On a seabed drill, 24 rods of 88.9 mm (23 drill rods, and the core barrel, whose tube is as thick) stand round a turning steel disc, their centres on a circle of 400 mm radius. Slots in the disc carry their side loads, and a fence at 450 mm radius keeps them in, except at one gap where an arm pulls a rod out radially. There something must hold each rod lightly, let it go to the arm, and take it back.

It is fixed on the disc by M8 screws in steel sleeves of 12 mm outside, six at 315 mm radius, the first at 37.5° from a rod's centre. It must come off without dismantling the 139.7 mm shaft in the middle. It works in seawater at 3,500 m. Two sets a year.

Holding lightly and letting go is a job for a spring finger, and cut into a plastic sheet the fingers cost nothing extra. Polypropylene stands repeated bending, takes up hardly any water and won't scratch the rods. Laser cutting from 12 mm sheet suits a few a year.

Each pocket is 89.1 mm across, and its mouth narrows to 87.3. A rod therefore spreads two fingers by 0.8 mm each as it snaps past. A slot 4.5 mm wide splits the web between neighbouring pockets, so every finger bends by itself, and its waist is 5.4 mm thick. The sheet ends 12 mm beyond the rods' centres, just far enough to hold them.

The ring is made as two equal halves with a 2 mm gap between them, so it lifts off round the shaft. Each half has 12 pockets and three 12.25 mm holes. The sleeves pass through these and take the screws' force, which plastic would creep away from.

The part in CadQuery (millimetres):

```python
"""Rod clip ring."""

import math
import cadquery as cq

def sin(a): return math.sin(math.radians(a))


def cos(a): return math.cos(math.radians(a))


def polar(r, a): return r * cos(a), r * sin(a)


def circle_of(r, count, first=0): return [polar(r, first + 360 * k / count) for k in range(count)]


CUT_PLAY = 0.25
ROD_D = 88.9
TOOL_R = 400
POCKETS = 24
CLIP_RING_T, CLIP_RING_HOLES, BARB = 12, circle_of(315, 6, 37.5), 0.8
LIMITER = (12, 20, 3)  # a headed sleeve takes the screw's force past the plastic: outside, head, height of the head


def holes(points, d):
    return cq.Workplane("XY").pushPoints(points).circle(d / 2).extrude(CLIP_RING_T)


tool = ROD_D

mouths = (
    cq.Workplane("XY")
    .polarArray(TOOL_R + 20, 0, 360, POCKETS)
    .rect(40, tool - 2 * BARB)
    .extrude(CLIP_RING_T)
)
slots = (
    cq.Workplane("XY")
    .polarArray(TOOL_R, 180 / POCKETS, 360, POCKETS)
    .slot2D(110, 2 * TOOL_R * sin(180 / POCKETS) - tool - 11)
    .extrude(CLIP_RING_T)
)
other_half = (
    cq.Workplane("XY")
    .box(1000, 501, CLIP_RING_T, centered=(True, False, False))
    .translate((0, -500, 0))
    .rotate((0, 0, 0), (0, 0, 1), 180 / POCKETS)
)

ring = (
    cq.Workplane("XY")
    .circle(TOOL_R + 12)
    .circle(570 / 2)
    .extrude(CLIP_RING_T)
    .cut(holes(circle_of(TOOL_R, POCKETS), tool + 0.2))
    .cut(mouths)
    .cut(slots)
    .cut(holes(CLIP_RING_HOLES, LIMITER[0] + CUT_PLAY))
    .cut(other_half)
)

result = ring
```
